While an operator pushes a probe station's stage, this plate floats over the base on 0.02 mm of air; afterwards vacuum, 53 to 80 kPa below atmosphere, has to hold it there. From its centre on the base (x right, y back): cheeks lie against it at y ±75, M4 screws at x ±12 and ±36, 8 up; a brake block at x -60, M3 screws at y -69 and -47, 8 up, brings the vacuum at y -58, 11 up, and vents that port to the room while the plate floats; a valve on top, M3 screws at x -43, y -66.5 and -41.5, brings air of 0.4 to 0.6 MPa at x -38, y -50; buffers stop it at x ±60, and a cross bar passes 17 up. Air is metered by four restrictors, 3 x 3 mm with a 0.2 mm hole; weight and springs press with 360 N; 60 a year, clean and dry.

One face has to float and to hold, so air and vacuum get separate places on it. Four restrictors sit toward the corners, at ±40 and ±50 mm, where their pressure resists tipping best. Between them lies the vacuum's pocket, 40 x 128 mm and 0.5 mm deep. Its 5,065 mm² pull with 270 N at 53 kPa and 405 N at 80 kPa.

Each restrictor opens into a pocket only 4 mm across and 0.1 mm deep. Together they hold 5 mm³, about 2 % of the film's volume; large pockets would store air and let the plate hammer.

Two 5 mm galleries cross the plate and a third joins them, so one inlet feeds all four restrictors. Their mouths are plugged. The vacuum has its own 2 mm duct. Its pocket holds 2,500 mm³, ten times as much as the film, but is vented through this duct while the plate floats, so hardly any pressure builds up in it.

At 15 mm thick the plate passes 2 mm under the cross bar. It is milled from tooling plate, which is low in stress and stays flat. The floating face is lapped, hard anodised against wear, and lapped again.

CAD program (build123d, mm):

```python
"""Air plate."""

import itertools
from build123d import *

UP = (0, 0, 1)
DOWN = (0, 0, -1)
LEFT = (-1, 0, 0)
RIGHT = (1, 0, 0)
BACK = (0, 1, 0)
HERE = Location()
CUT = Mode.SUBTRACT
SIDES = (-1, 1)


def pm(half, about=0):
    return (about - half, about + half)


def grid(xs, ys, zs):
    return list(itertools.product(*(v if isinstance(v, (tuple, list, range)) else (v,) for v in (xs, ys, zs))))


def facing(at, way, x_dir=None):
    return Plane(origin=at, x_dir=x_dir, z_dir=way).location


METRIC = {2: (0.4, 2.4, 3.8, 4.3, 1.5), 3: (0.5, 3.4, 5.5, 6.2, 2.5), 4: (0.7, 4.5, 7, 8, 3), 5: (0.8, 5.5, 8.5, 9.5, 4),
          6: (1, 6.6, 10, 11, 5), 8: (1.25, 9, 13, 14.5, 6), 10: (1.5, 11, 16, 18, 8), 12: (1.75, 13.5, 18, 20, 10)}
FOOT_H = 50
BASE_T = 20
BASE_TOP = FOOT_H + BASE_T
STAGE_HALF, CARRIAGE_HALF, AIR_PLATE_T, GALLERY_Z = 60, 75, 15, 8
JET_X, JET_Y, JET_POCKET_D, JET_POCKET, AIR_PLUG = 40, 50, 4, 0.1, (6, 8)  # small pockets, so that the air film can't hammer
CHEEK_SCREWS_X = (-36, -12, 12, 36)
CHEEK_SCREWS_Z = (78, 116)
BRAKE_AT = (-75, -58)
BRAKE_POCKET, BRAKE_RISER_X = (pm(20), pm(64), (0, 0.5)), -14
BRAKE_BLOCK_X = (-8, -STAGE_HALF - BRAKE_AT[0])
BRAKE_OUTLET_Z = 11
BRAKE_SCREWS_Y, BRAKE_SCREWS_Z = pm(11), 8
INTERLOCK_Y = (-5, 13)
INTERLOCK_OUTLET = (37, -JET_Y - BRAKE_AT[1], AIR_PLATE_T)
INTERLOCK_SCREWS = grid(32, pm(12.5, sum(INTERLOCK_Y) / 2), AIR_PLATE_T)
AIR_GALLERY_D = 5
RISER_D = 2.5
FEED_D = 2
AIR_GALLERIES = [(grid(STAGE_HALF, pm(JET_Y), GALLERY_Z), RIGHT, AIR_GALLERY_D, STAGE_HALF + JET_X + 3), ([(0, CARRIAGE_HALF, GALLERY_Z)], BACK, AIR_GALLERY_D, CARRIAGE_HALF + JET_Y + 3)]
BRAKE_GALLERY = ([(-STAGE_HALF, BRAKE_AT[1], BRAKE_OUTLET_Z)], LEFT, FEED_D, STAGE_HALF + BRAKE_RISER_X + 2)


def prism(axis, outline, span, mode=Mode.ADD, on=HERE):
    """Extrudes an outline along an axis. Corners are (y, z), (x, z) or (x, y); a third number rounds the corner."""
    plane = {"X": Plane.YZ.offset(min(span)), "Y": Plane.XZ.offset(-max(span)), "Z": Plane.XY.offset(min(span))}[axis]
    plane = Plane(on * plane.location)
    with BuildSketch(plane) as sketch:
        Polygon(*[corner[:2] for corner in outline], align=None)
        for u, v, r in (corner for corner in outline if corner[2:] and corner[2]):
            fillet(sketch.vertices().sort_by_distance((u, v, 0))[0], r)
    extrude(sketch.sketch, max(span) - min(span), dir=plane.z_dir, mode=mode)


def oblong(us, vs, r=0):
    return [(us[0], vs[0], r), (us[1], vs[0], r), (us[1], vs[1], r), (us[0], vs[1], r)]


def block(xs, ys, zs, r=0, mode=Mode.ADD, on=HERE):
    prism("Z", oblong(xs, ys, r), zs, mode, on)


def drill(mouths, out, d, depth, on=HERE):
    with Locations([on * facing(mouth, out) for mouth in mouths]):
        Cylinder(d / 2, depth, align=(Align.CENTER, Align.CENTER, Align.MAX), mode=CUT)


def tap(mouths, out, m, depth, on=HERE, pitch=None):
    """Blind threads: the core hole runs three pitches further."""
    pitch = pitch or METRIC[m][0]
    drill(mouths, out, round(m - pitch + 0.01, 1), depth + 3 * pitch, on)
    drill(mouths, out, m, depth, on)


with BuildPart() as part:
    block(pm(STAGE_HALF), pm(CARRIAGE_HALF), (0, AIR_PLATE_T))
    # Plugged galleries feed four restrictors, each in a shallow pocket
    for mouths, out, d, depth in AIR_GALLERIES:
        drill(mouths, out, d, depth)
        drill(mouths, out, *AIR_PLUG)
    drill([INTERLOCK_OUTLET], UP, RISER_D, AIR_PLATE_T - GALLERY_Z, Pos(BRAKE_AT))
    tap(INTERLOCK_SCREWS, UP, 3, 6.5, Pos(BRAKE_AT))
    for d, depth in ((JET_POCKET_D, JET_POCKET), (3.1, JET_POCKET + 3), (2, GALLERY_Z)):
        drill(grid(pm(JET_X), pm(JET_Y), 0), DOWN, d, depth)
    for side in SIDES:
        tap(grid(CHEEK_SCREWS_X, side * CARRIAGE_HALF, CHEEK_SCREWS_Z[0] - BASE_TOP), (0, side, 0), 4, 10)
    # The brake's pocket lies between the restrictors
    block(*BRAKE_POCKET, 8, CUT)
    drill(*BRAKE_GALLERY)
    drill([(BRAKE_RISER_X, BRAKE_AT[1], 0)], DOWN, FEED_D, BRAKE_OUTLET_Z)
    tap(grid(BRAKE_BLOCK_X[1], BRAKE_SCREWS_Y, BRAKE_SCREWS_Z), LEFT, 3, 11.5, Pos(BRAKE_AT))

result = part.part
```
